Heat, a short circuit or a neighbouring pole must each release a breaker's latch by turning one lever clockwise on a 2 mm pin, the origin here, with x forward, y up and z toward the cover; it has z = 1.9 to 5.4 on the pin. With contacts open the latch's toe stands at (0, −7.2), z = 3.8 to 5, needs 0.8 mm overlap and 0.8 mm reset gap, and later presses with 8 N; 1.6 mm couplers to poles 17.8 mm away sit at (10.95, 3.85) with about 5° of free play, and a return spring bears there at z = −4.9. Closing turns the lever 18° anticlockwise; then a 1.8 mm striker at x = −15.5, z = 0 drives it up into the 1.5 mm thick contact arm, or a bimetal at z = 1.7 to 3.4 lifts it at (−7, 2.7). Yearly need: 300,000.

Four neighbours act on this lever at different depths, so I mould a flat 1.6 mm plate with posts. PBT-GF30 V0 swells little in damp air, and the 0.8 mm latch overlap depends on that.

The hook lies 8 mm below the pin. The toe's force passes within 0.8 mm of the pin's centre, so mainly friction resists release: 0.2 x 8 N x 8 mm = 13 N·mm. The toe's corner is rounded by 0.2 mm, so it starts to slip after about (0.8 − 0.2)/8 rad = 4.3°, within the couplers' free play.

The foot's 2.4 mm post reaches 0.9 mm past the mid-plane. It thus covers the whole striker and the full thickness of the contact arm. A shorter 1.8 mm post meets the bimetal. The branch to the couplers bends round the latch.

One end of the coupler post has a 1.7 mm hole for cementing in one coupler. The other has a 3.8 x 1.9 mm slot for the neighbour's. That leaves (3.8 − 1.6)/2 = 1.1 mm each way, or 5.4° at 11.6 mm radius.

The model, in OpenSCAD:

```openscad
// Trip lever.

$fn = 96;

DRAFT = 0.6;
PLAY = 0.1;
BORE_D = 2.1;
HUB_R = 2.2;
LATCH_PIN = [7, -7.2];
CARRIER_HUB = 1.9;
TRIP_Z = [3.7, 5.3];
OVERLAP = 0.8;
RESET_GAP = 0.8;  // between the hook and the toe with contacts open; outlasts tolerances and the pins' play
FOOT = [-16.2, -1.4];
FINGER = [-5.5, 5.6];
KNEE = [4, 5.5];
COUPLER = [10.95, 3.85];
COUPLER_D = 1.6;
COUPLER_BOSS = 1.9;
COUPLER_END = 6.85;
COUPLER_GRIP = 2.3;
COUPLER_SLOT = [3.8, 1.9];  // 5.4 degrees of lost motion: the bimetal unlatches its own pole only, whose fall unlatches the next
BIMETAL_W = 6.8;
STIRRUP_W = 1.7;

low = TRIP_Z[0];
high = TRIP_Z[1];
ledge = LATCH_PIN.y - RESET_GAP;
eps = 0.01;

function polar(radius, angle) = radius * [cos(angle), sin(angle)];
function bearing(way) = atan2(way.y, way.x);
function unit(v) = v / norm(v);
function xy(p) = [p.x, p.y];

// The arc that rounds corner b between its neighbours a and c.
function rounded(a, b, c, radius, steps = 12) =
    let (
        u = unit(a - b),
        v = unit(c - b),
        half = acos(u * v) / 2,
        centre = b + unit(u + v) * radius / sin(half),
        middle = bearing(-(u + v)),
        turn = sign(cross(b - a, c - b)) * (90 - half)
    )
    [for (i = [-steps:steps]) centre + polar(radius, middle + turn * i / steps)];

// A polygon; a third number rounds that corner.
module outline(corners) {
    n = len(corners);
    polygon([
        for (i = [0:n - 1])
            each len(corners[i]) > 2
                ? rounded(xy(corners[(i + n - 1) % n]), xy(corners[i]), xy(corners[(i + 1) % n]), corners[i][2])
                : [corners[i]]
    ]);
}

// A round-ended bar from a to b.
module spoke(a, b, width) {
    hull()
        for (end = [a, b])
            translate(end) circle(d = width);
}

// A round post from the lever's underside down to z, its side leaning in by the draft.
module post(centre, radius, z, draft = 0) {
    translate([centre.x, centre.y, low])
        mirror([0, 0, 1])
            cylinder(h = low - z, r1 = radius, r2 = radius - (low - z) * tan(draft));
}

// A slot across the coupler's radius.
module coupler_slot(separation, width) {
    translate(COUPLER)
        rotate(bearing(COUPLER) + 90)
            spoke([-separation / 2, 0], [separation / 2, 0], width);
}

difference() {
    union() {
        translate([0, 0, low])
            linear_extrude(high - low) {
                circle(2.5);
                outline([[0, 0], [0, ledge], [OVERLAP, ledge], [OVERLAP, ledge - 1.8, 0.4], [-2, ledge - 1.8, 1], [-2.5, 0]]);  // hook
                spoke([0, 0], FOOT, 2.4);  // struck by the magnetic trip, and driven on into the contact arm
                spoke([0, 0], FINGER, 2.4);  // lifted by the bimetal
                spoke([0, 0], KNEE, 3);  // round the latch
                spoke(KNEE, COUPLER, 3);
            }
        post([0, 0], HUB_R, CARRIER_HUB + PLAY);
        post(FOOT, 1.2, -0.9, DRAFT);
        post(FINGER, 0.9, BIMETAL_W / 2 - STIRRUP_W);
        post(COUPLER, COUPLER_BOSS, -COUPLER_END, DRAFT);
        translate([0, 0, low])
            linear_extrude(COUPLER_END - low)
                coupler_slot(COUPLER_SLOT[0] - COUPLER_SLOT[1], 2 * (COUPLER_BOSS + PLAY));
    }

    // its own coupler is cemented in
    translate([COUPLER.x, COUPLER.y, -COUPLER_END - eps])
        cylinder(h = COUPLER_GRIP + eps, d = COUPLER_D + PLAY);

    // for the neighbour's coupler
    translate([0, 0, COUPLER_END - COUPLER_GRIP])
        linear_extrude(COUPLER_GRIP + eps)
            coupler_slot(COUPLER_SLOT[0] - COUPLER_SLOT[1], COUPLER_SLOT[1]);

    translate([0, 0, CARRIER_HUB])
        cylinder(h = high - CARRIER_HUB + 1, d = BORE_D);
}
```
